Under each motor of a spraying drone hangs a tube with a crosswise spray bar at its foot. The bar must swing by hand between two positions, along the arm and square to it, and stop at each. Design the part that holds the tube to the motor's mount. Heights run down from the mount's flat underside; x lies along the arm.

- Mount: two M4 threads at x = -18 and 18, both 5 mm to the same side of the centre.
- Tube: 20 mm outside, 1 mm wall, its top 4 mm below the mount. A 4 mm bolt passes through it 15 mm below the mount, square to the spray bar. Washers of 9 mm under its head and nut give the friction.
- The nozzles sit 160 mm to either side of the tube.
- Rotor wash, vibration, spray liquid and daily washing.
- 1,600 a year.

The tube has to turn in a round bore, so the holder is turned from 6061: a 46 mm flange, 4 mm thick, with a 26 mm boss down to 24 mm. The tube fits a 20.1 mm bore and stops against the flange, which has a 16 mm hole.

Two 4.5 mm holes match the mount. The flange's size lets M4 cap heads sit between the boss and its edge.

The tube's own bolt sets the swing. It runs in two opposite slots, 4.5 mm high, sawn across the boss 15 mm below the mount. Each slot's floor is 5.5 mm from the centre. A 4 mm bolt meets the floor's inner corner 45° either side of the slot's middle, which gives the quarter turn. The slots are centred at 45° to the arm, so the bar stops along it and square to it.

Two bridges, 11 mm wide, remain between the slots and carry the tube.

CAD program (CadQuery, mm):

```python
"""Stalk holder."""

import cadquery as cq

CLEAR = {3: 3.4, 4: 4.5, 5: 5.5, 6: 6.6}
STALK_HOLES = [(-18, 5), (18, 5)]
HOLDER_D, HOLDER_FLANGE, HOLDER_BOSS_D, HOLDER_H, HOLDER_SCREW_Z = 46, 4, 26, 24, 15
SWIVEL_FLOOR = 5.5
SWIVEL_WAYS = (135, 315)
STALK_D = 20


def turned(profile):
    """Revolves a closed list of (diameter, length) about Z."""
    points = [(d / 2, at) for d, at in profile]
    return cq.Workplane("XZ").polyline(points).close().revolve(360, (0, 0, 0), (0, 1, 0))


HOLDER_OUTSIDE = [(HOLDER_BOSS_D - 1.6, -HOLDER_H), (HOLDER_BOSS_D, 0.8 - HOLDER_H), (HOLDER_BOSS_D, -HOLDER_FLANGE), (HOLDER_D, -HOLDER_FLANGE), (HOLDER_D, 0)]
HOLDER_INSIDE = [(STALK_D + 0.9, -HOLDER_H), (STALK_D + 0.1, 0.4 - HOLDER_H), (STALK_D + 0.1, -HOLDER_FLANGE), (16, -HOLDER_FLANGE), (16, 0)]

holder = (
    turned(HOLDER_OUTSIDE + HOLDER_INSIDE[::-1])
    .faces(">Z")
    .workplane(origin=(0, 0, 0))
    .pushPoints(STALK_HOLES)
    .hole(CLEAR[4])
)

slot = (
    cq.Workplane("XY")
    .box(HOLDER_D - SWIVEL_FLOOR, 2 * HOLDER_D, CLEAR[4], centered=(False, True, True))
    .translate((SWIVEL_FLOOR, 0, -HOLDER_SCREW_Z))
)
for way in SWIVEL_WAYS:
    holder = holder.cut(slot.rotate((0, 0, 0), (0, 0, 1), way))

result = holder
```
